A hand-turned ring locks a camera gimbal to its drone. Datum: pan axis, z = 0 at the motor housing's top, angles anticlockwise from above, ring closed.

- Housing below: 44 mm across.
- Gimbal flange: 43.9 mm, z = 1.3 to 7.1, on a 41.5 neck. Notches down to 41.5, 32° wide, at 0°, 130° and 240° let the ring on from below.
- Aircraft flange: 43.9 mm, top at z = 8.8, 41.5 neck above it up to z = 10.9. Its gates, 28° wide with 1.6 mm corners at the neck, lie 30° clockwise of those notches. From each gate's anticlockwise edge a ramp, 19° long and 0.4 mm deep at the gate, leads the ring up.
- Lock button at 30°, z = 4: 3.4 mm lock to radius 23.4, 2 mm stem to 25.4; pressed 1.5 mm to free the ring.
- Stop pin at 73°, z = 4: 2 mm, to radius 23.1.
- Load: 98 N pull plus 110 N from a rubber pad between the flanges.
- Gloved hands, dry weather; 500 a year.

Nearly everything here is round about one axis, so the ring is turned from 6061-T6; lugs, slots and grips are milled afterwards. Its sliding faces are greased and run on hard-anodised ones.

A full lip, 41.7 mm inside and 1.15 mm thick, lies under the gimbal flange. Three lugs of the same inner diameter, 18° wide and 1.95 mm thick, rest on the aircraft flange. The groove between them is 0.05 mm longer at each end than the two flanges. Each lug carries 208 / 3 = 69 N; its root of 6.9 × 1.95 mm sees 5 MPa of shear. Lugs of 22° would catch in the gates: the 1.6 mm corners of both leave them only 0.08 mm at each side, and the stem's slot lets the ring open 0.6° too far, so that at its open stop they would overlap by 0.15 mm. At 18° each side stands back 0.73 mm, which leaves 0.58 mm free even there.

The lock drops into a 3.7 mm hole. A 2.3 mm slot leads from it, wide enough for the stem but not for the lock. A second slot meets the stop pin just where the hole lines up.

Outside, the ring is 47.6 mm across. Five flutes, 0.6 mm deep, give grip and leave a 1.1 mm wall. A skirt reaches 3.3 mm down over the housing and covers the seam.

The part in FreeCAD (millimetres):

```python
"""Twist ring; z = 29 here is the motor housing's top, the brief's z = 0. Its lugs slide, greased, on the hard-anodised aircraft flange, and its lip on the gimbal flange."""

import math
import FreeCAD as App
import Part
from FreeCAD import Vector

WALL = 1.2
CORNER, DEEP_CORNER = 1.6, 2.1  # inside corners of pockets
LEAD_IN = 0.3
PILOT_PLAY = 0.1
DRUM_D = 44
ROOM_D = DRUM_D - 2 * WALL


def polar(r, angle, z=0):
    return Vector(r * math.cos(math.radians(angle)), r * math.sin(math.radians(angle)), z)


PAN_HOUSING_TOP = 29
RETAINER_SHOULDER = 30.3
NECK_D = ROOM_D - PILOT_PLAY
LUG_ANGLES = (0, 130, 240)
LUG_SPAN = 18  # clears the round corners of the 28 deg gates, also at the ring's open stop
TWIST = 30
TWIST_D, TWIST_Z, TWIST_EDGE = 47.6, (25.7, 39.8), 0.5
TWIST_BORE, TWIST_LIP_D, THRUST_PLAY = 44.2, NECK_D + 0.2, 0.05
FLUTE_D = 46.4
FLUTES = [(189, 210), (150, 171), (241, 271), (89, 119), (-22, 22)]
DOT_D, DOT_ANGLE, DOT_Z, DOT_DEPTH = 1.6, 182, 38, 0.4
RING_STOP_ANGLE, RING_STOP_R = 73, 23.1  # a pin ends the ring's turn where the lock drops in
BUTTON_ANGLE = 30
BUTTON_Z = 33
LOCK_D = 3.4
STEM_D = 2
LOCK_PLAY = 0.3
LOBE_TOP = 37.8


def section(*points):
    """A closed (radius, z) outline to revolve."""
    corners = [Vector(r, 0, z) for r, z in points]
    return Part.Face(Part.makePolygon(corners + corners[:1]))


def radial_hole(d, r0, r1, angle, z):
    """A plain hole between two distances from the pan axis, facing along angle."""
    return Part.makeCylinder(d / 2, r1 - r0, polar(r0, angle, z), polar(1, angle))


TWIST_GROOVE = (RETAINER_SHOULDER - THRUST_PLAY, LOBE_TOP + THRUST_PLAY)
TWIST_LIP_Z = PAN_HOUSING_TOP + PILOT_PLAY


def gap(d0, d1, start, end, z0, z1, r=CORNER):
    """A gap between ribs or lobes, open toward d1, with round corners at d0."""
    r0, r1, middle = d0 / 2, d1 / 2, (start + end) / 2
    centre_r = r0 + r if d1 > d0 else r0 - r
    inset = math.degrees(math.asin(r / centre_r))
    side_r = math.sqrt(centre_r ** 2 - r ** 2)

    def corner(angle, turn):
        """The round's end on the side, its middle and its end on d0."""
        centre = polar(centre_r, angle + turn, z0)
        on_side, on_arc = polar(side_r, angle, z0), polar(r0, angle + turn, z0)
        outward = on_side + on_arc - centre * 2
        return on_side, centre + outward * (r / outward.Length), on_arc

    a, b, c = corner(start, inset)
    f, e, d = corner(end, -inset)
    g, h = polar(r1, end, z0), polar(r1, start, z0)
    outline = Part.Wire([
        Part.Arc(a, b, c).toShape(),
        Part.Arc(c, polar(r0, middle, z0), d).toShape(),
        Part.Arc(d, e, f).toShape(),
        Part.LineSegment(f, g).toShape(),
        Part.Arc(g, polar(r1, middle, z0), h).toShape(),
        Part.LineSegment(h, a).toShape(),
    ])
    return Part.Face(outline).extrude(Vector(0, 0, z1 - z0))


def slot(angle, start, end, width, floor, depth):
    """A level slot that faces along angle; start and end are its round ends' centres."""
    def point(x, y):
        return polar(floor, angle, BUTTON_Z + y) + polar(x, angle + 90)

    r = width / 2
    outline = Part.Wire([
        Part.LineSegment(point(start, -r), point(end, -r)).toShape(),
        Part.Arc(point(end, -r), point(end + r, 0), point(end, r)).toShape(),
        Part.LineSegment(point(end, r), point(start, r)).toShape(),
        Part.Arc(point(start, r), point(start - r, 0), point(start, -r)).toShape(),
    ])
    return Part.Face(outline).extrude(polar(depth, angle))


SLOT_HALF = TWIST_BORE / 2 * math.sin(math.radians(TWIST / 2))
SLOT_W, SLOT_FLOOR = STEM_D + LOCK_PLAY, 17.5
RING_SLOTS = [(BUTTON_ANGLE + TWIST / 2, (-SLOT_HALF, SLOT_HALF + 0.5)), (RING_STOP_ANGLE, (0.1, RING_STOP_R * math.sin(math.radians(TWIST))))]  # for the button's stem and the stop pin

bore, lip, outside = TWIST_BORE / 2, TWIST_LIP_D / 2, TWIST_D / 2
ring = section((bore + LEAD_IN, TWIST_Z[0]), (outside - TWIST_EDGE, TWIST_Z[0]), (outside, TWIST_Z[0] + TWIST_EDGE), (outside, TWIST_Z[1] - TWIST_EDGE),
               (outside - TWIST_EDGE, TWIST_Z[1]), (lip, TWIST_Z[1]), (lip, TWIST_GROOVE[1]), (bore, TWIST_GROOVE[1]), (bore, TWIST_GROOVE[0]),
               (lip, TWIST_GROOVE[0]), (lip, TWIST_LIP_Z), (bore, TWIST_LIP_Z), (bore, TWIST_Z[0] + LEAD_IN)).revolve(Vector(0, 0, 0), Vector(0, 0, 1), 360)
for start, end in FLUTES:
    ring = ring.cut(gap(FLUTE_D, TWIST_D + 8, start - 1, end + 1, TWIST_Z[0], TWIST_Z[1], DEEP_CORNER))
for angle, following in zip(LUG_ANGLES, (*LUG_ANGLES[1:], 360)):
    ring = ring.cut(gap(TWIST_BORE, TWIST_BORE - 10, angle + LUG_SPAN / 2, following - LUG_SPAN / 2, TWIST_GROOVE[1], TWIST_Z[1]))
ring = ring.cut(radial_hole(DOT_D, outside - DOT_DEPTH, outside, DOT_ANGLE, DOT_Z))
ring = ring.cut(radial_hole(LOCK_D + LOCK_PLAY, lip, outside, BUTTON_ANGLE, BUTTON_Z))
for angle, (start, end) in RING_SLOTS:
    ring = ring.cut(slot(angle, start, end, SLOT_W, SLOT_FLOOR, outside))

result = ring.removeSplitter()
Part.show(result)
```
